In the base joint of a heavy robot arm, a 26-tooth pinion of module 2.5, 30 mm wide, drives a hollow reducer through this wheel; the shafts are 165 mm apart and the stage must come close to 4:1. The wheel mounts on the end of the reducer's input sleeve, 148 mm outside and 114 mm bore, with six M6 threads on a 131 mm circle, while a fixed cable tube of 110 mm passes through the middle. The pinion's teeth reach from 4 mm below the sleeve's end to 26 mm above it. The wheel carries up to 290 N m at 710 rpm in grease, inside a round room of 278 mm diameter that reaches 57 mm above the sleeve's end, with about 0.1 mm of backlash; 200 are needed a year.

165 mm between shafts at module 2.5 means 132 teeth in all, so this wheel has 106, a ratio of 4.08. Its tips run at 270 mm diameter, 4 mm inside the room's wall.

The blank is turned from a ring of 42CrMo4, hobbed, and induction-hardened at the teeth only. That keeps the tooth form without grinding the flanks. The pilot and its face are ground afterwards, since they decide how true the teeth run. A grinding wheel can't leave a sharp corner where they meet, and the sleeve's edge would ride on the radius there. The face therefore has a groove along the pilot's wall, 1 mm wide and 0.5 mm deep, in which the grinding wheel runs out.

A 3 mm deep pilot fits over the sleeve's 148 mm outside. The 114 mm bore leaves 2 mm round the cable tube. Above the web a recess 14 mm deep takes the screw heads and removes about 3.4 kg of rotating steel. Six M6 screws at 15 kN hold 6 × 15 × 0.15 × 65.5 = 880 N m by friction, three times the peak.

CAD program (build123d, mm):

```python
"""Centre gear 1."""

import math
from typing import NamedTuple
from build123d import *

CUT, KEEP = Mode.SUBTRACT, Mode.INTERSECT
WAYS = {"+x": (1, 0, 0), "-x": (-1, 0, 0), "+y": (0, 1, 0), "-y": (0, -1, 0), "+z": (0, 0, 1), "-z": (0, 0, -1)}
PITCH = {3: 0.5, 4: 0.7, 5: 0.8, 6: 1, 8: 1.25, 10: 1.5, 12: 1.75, 16: 2}  # ISO 261
TAP_DRILL = {3: 2.5, 4: 3.3, 5: 4.2, 6: 5, 8: 6.8, 10: 8.5, 12: 10.2, 16: 14}
CLEARANCE = {3: 3.4, 4: 4.5, 5: 5.5, 6: 6.6, 8: 9, 10: 11, 12: 13.5, 16: 17.5}  # ISO 273
COUNTERBORE = {4: 8, 5: 10, 6: 11, 8: 15, 10: 18, 12: 20, 16: 26}
DRILL_POINT = 118
EDGE_BREAK = 0.5  # on the cut edges that a hand meets


def polar(r, angle, centre=(0, 0)):
    return centre[0] + r * math.cos(math.radians(angle)), centre[1] + r * math.sin(math.radians(angle))


def circle_of(d, count, start=0.0, centre=(0, 0)):
    return [polar(d / 2, start + 360 * k / count, centre) for k in range(count)]


def spots(axis, level, points):
    """Points in space from points on the plane square to an axis; they give the other two of x, y, z in that order."""
    return [{"x": (level, u, v), "y": (u, level, v), "z": (u, v, level)}[axis[-1]] for u, v in points]


def facing(point, way):
    return Location(Plane(point, z_dir=WAYS.get(way, way)))


class Holes(NamedTuple):
    """Like holes. way: out of the metal; depth: of the full diameter; thread: size, depth and a fine pitch; flat: a counterbore or spot face;
    lead: the chamfer of the mouth."""
    at: list
    way: tuple
    d: float
    depth: float
    thread: tuple = ()
    flat: bool = False
    ream: bool = False
    lead: float = 0

    def pitch(self):
        return self.thread[2] if len(self.thread) > 2 else PITCH[self.thread[0]]

    def mouth(self):
        """The diameter in the face, over the thread and the chamfer."""
        return (self.thread[0] if self.thread else self.d) + 2 * self.lead

    def chamfered(self):
        return self._replace(lead=EDGE_BREAK)

    def reversed(self):
        """The same through holes, from their far end."""
        return self._replace(at=[tuple(Vector(p) - Vector(self.way) * (self.depth - 0.5)) for p in self.at], way=tuple(-Vector(self.way)), depth=self.depth + 3)

    def seen_from(self, place):
        local = Plane(place)
        way = local.to_local_coords(local.origin + Vector(self.way))
        return self._replace(at=[tuple(local.to_local_coords(Vector(p))) for p in self.at], way=tuple(way))


def tapped(at, way, m, depth, through=False):
    return Holes(at, WAYS.get(way, way), TAP_DRILL[m], depth + (3.75 if through else 2.5) * PITCH[m], (m, depth + through * 2 * PITCH[m]))


class Screws(NamedTuple):
    """A pattern of screws. at: on the face with the threads; way: toward the heads; grip: from that face to the heads."""
    at: list
    way: str | tuple
    m: int
    length: float
    grip: float

    def lifted(self, by):
        return [tuple(Vector(p) + Vector(WAYS.get(self.way, self.way)) * by) for p in self.at]

    def threads(self, through=0):
        return tapped(self.at, self.way, self.m, through or math.ceil(self.length - self.grip + 2 * PITCH[self.m]), bool(through))

    def holes(self):
        return Holes(self.lifted(self.grip), WAYS[self.way], CLEARANCE[self.m], self.grip + 0.5)

    def sinks(self, depth):
        return Holes(self.lifted(self.grip + depth), WAYS[self.way], COUNTERBORE[self.m], depth, flat=True)

    def places(self, link=Location()):
        return [link * facing(p, self.way) for p in self.lifted(self.grip)]


class Reducer(NamedTuple):
    """A cycloidal reducer. Depths run back from the output face; bolts: circle, count, thread; race: bore, outside, width of a main bearing."""
    out_d: float
    flange_d: float
    body_d: float
    mouth: float
    top: float
    seat: float
    length: float
    case_bolts: tuple
    out_bolts: tuple
    race: tuple
    input_d: float
    ratio: float


R1 = Reducer(358, 460, 384, 10, 10, 74, 128, (424, 18, 16), (312, 18, 16), (336, 372, 24), 148, 35.61)
GEARS_1 = (2.5, 26, 106, 28)  # module, pinion, wheel, face width
BACKLASH = 0.05  # off the teeth of each gear
OUT_1 = 278
MOTOR_1_ANGLE = -77


def placed(point, way, right):
    return Location(Plane(point, x_dir=right, z_dir=WAYS[way]))


def bolt_circle(bolts, place, depth, start=0.5):
    d, count = bolts[:2]
    return [tuple((place * Pos(u, v, -depth)).position) for u, v in circle_of(d, count, 360 * start / count)]


Z = WAYS["+z"]
SLEEVE_1 = (114, -110, 47)
WHEEL_PILOT = 3
PILOT_GROOVE = (1, 0.5)  # in the pilot's face, along its wall, for the grinding wheel to run out: width, depth
WHEEL_1 = placed((0, 0, OUT_1 + SLEEVE_1[2]), "+z", (*polar(1, MOTOR_1_ANGLE + 180 / GEARS_1[2]), 0))
WHEEL_1_SCREWS = Screws(bolt_circle(((R1.input_d + SLEEVE_1[0]) / 2, 6), WHEEL_1, 0), "+z", 6, 20, GEARS_1[3] / 2 - WHEEL_PILOT)


def outline(points, cubic=False):
    """A face through corners (u, v), or (u, v, radius) where they are rounded; for lofts, the roundings are cubics."""
    corners, runs = [Vector(p[0], p[1]) for p in points], []
    for k, corner in enumerate(corners):
        radius = points[k][2] if len(points[k]) > 2 else 0
        back, on = (corners[k - 1] - corner).normalized(), (corners[(k + 1) % len(corners)] - corner).normalized()
        half = math.radians(back.get_angle(on)) / 2
        reach = radius / math.tan(half)
        handle = reach - 4 / 3 * radius * math.tan((math.pi / 2 - half) / 2)
        middle = (corner + back * handle, corner + on * handle) if cubic else (corner + (back + on).normalized() * (radius / math.sin(half) - radius),)
        runs.append((corner + back * reach, *middle, corner + on * reach) if radius else (corner,))
    edges = []
    for run, following in zip(runs, runs[1:] + runs[:1]):
        if len(run) > 1:
            edges.append(Edge.make_bezier(*run) if cubic else Edge.make_three_point_arc(*run))
        if (following[0] - run[-1]).length > 1e-6:
            edges.append(Edge.make_line(run[-1], following[0]))
    return Face(Wire(edges))


def turned(axis, profile, at=(0, 0), mode=Mode.ADD):
    """A profile of (radius, place along the axis) revolved."""
    centre, way = Vector(spots(axis, 0, [at])[0]), Vector(WAYS["+" + axis])
    seam = Vector(0, 1, 0) if axis != "y" else Vector(0, 0, -1)
    return revolve(Plane(centre, x_dir=seam, z_dir=seam.cross(way)) * outline(profile), Axis(centre, way), mode=mode)


def drill(*patterns):
    for holes in patterns:
        r, point = holes.d / 2, 0 if holes.flat else holes.d / 2 / math.tan(math.radians(DRILL_POINT / 2))
        mouth = [(holes.mouth() / 2, 0)] + [(holes.mouth() / 2 - holes.lead, -holes.lead)] * bool(holes.lead)
        thread = [(holes.thread[0] / 2, -holes.thread[1]), (r, -holes.thread[1])] if holes.thread else []
        tool = Solid.revolve(Plane.XZ * outline([(0, 0), *mouth, *thread, (r, -holes.depth), (0, -holes.depth - point)]), 360, Axis.Z)
        with Locations(*[facing(p, holes.way) for p in holes.at]):
            add(tool, mode=CUT)


def broken(profile):
    """A profile whose corners (radius, z, c) are chamfered by c."""
    points = []
    for k, (r, z, *c) in enumerate(profile):
        for other in (profile[k - 1], profile[(k + 1) % len(profile)]) if c else ():
            points.append(tuple(Vector(r, z) + (Vector(*other[:2]) - Vector(r, z)).normalized() * c[0])[:2])
        points += [] if c else [(r, z)]
    return points


def gear_outline(module, teeth):
    """Involute teeth of 20 degrees, one of them on +x. They are hobbed in tempered steel and induction-hardened, which keeps their form
    without the grinding that carburised teeth need"""
    pitch, alpha = module * teeth / 2, math.radians(20)
    base, tip, root = pitch * math.cos(alpha), pitch + module, pitch - 1.25 * module
    involute = lambda r: math.tan(a := math.acos(min(base / r, 1))) - a
    half = lambda r: math.degrees((math.pi * module / 2 - BACKLASH) / 2 / pitch + involute(pitch) - involute(r))
    foot = max(base, root + 0.3 * module)
    flank = [(root, half(foot) + math.degrees(0.22 * module / root)), *[(r, half(r)) for r in (foot, (foot + tip) / 2, tip)]]
    edges = []
    for k in range(teeth):
        up, down = ([Vector(polar(r, 360 * k / teeth + side * a)) for r, a in flank] for side in (-1, 1))
        edges += [Edge.make_line(*up[:2]), Edge.make_three_point_arc(*up[1:]), Edge.make_line(up[3], down[3]), Edge.make_three_point_arc(*down[:0:-1]),
                  Edge.make_line(down[1], down[0]), Edge.make_line(down[0], Vector(polar(root, 360 * (k + 1) / teeth - flank[0][1])))]
    return Face(Wire(edges))


def wheel_profile(gears, reducer, sleeve, stock=0):
    module, _, teeth, width = gears
    tip, rim, low = module * (teeth + 2) / 2, module * (teeth - 14) / 2, -WHEEL_PILOT
    return broken([(tip, low), (tip, low + width), (rim, low + width), (rim, low + width / 2, 2), (sleeve[0] / 2, low + width / 2), (sleeve[0] / 2, -stock),
                   (reducer.input_d / 2 - PILOT_GROOVE[0], -stock), (reducer.input_d / 2 - PILOT_GROOVE[0], PILOT_GROOVE[1]),
                   (reducer.input_d / 2 - stock, PILOT_GROOVE[1]), (reducer.input_d / 2 - stock, low, 0.5 + stock)])


gears = GEARS_1
reducer = R1
sleeve = SLEEVE_1
screws = WHEEL_1_SCREWS
place = WHEEL_1

with BuildPart() as part:
    turned("z", wheel_profile(gears, reducer, sleeve))
    extrude(gear_outline(gears[0], gears[2]), 2 * gears[3], dir=Z, both=True, mode=KEEP)
    drill(screws.holes().seen_from(place))

result = part.part
```
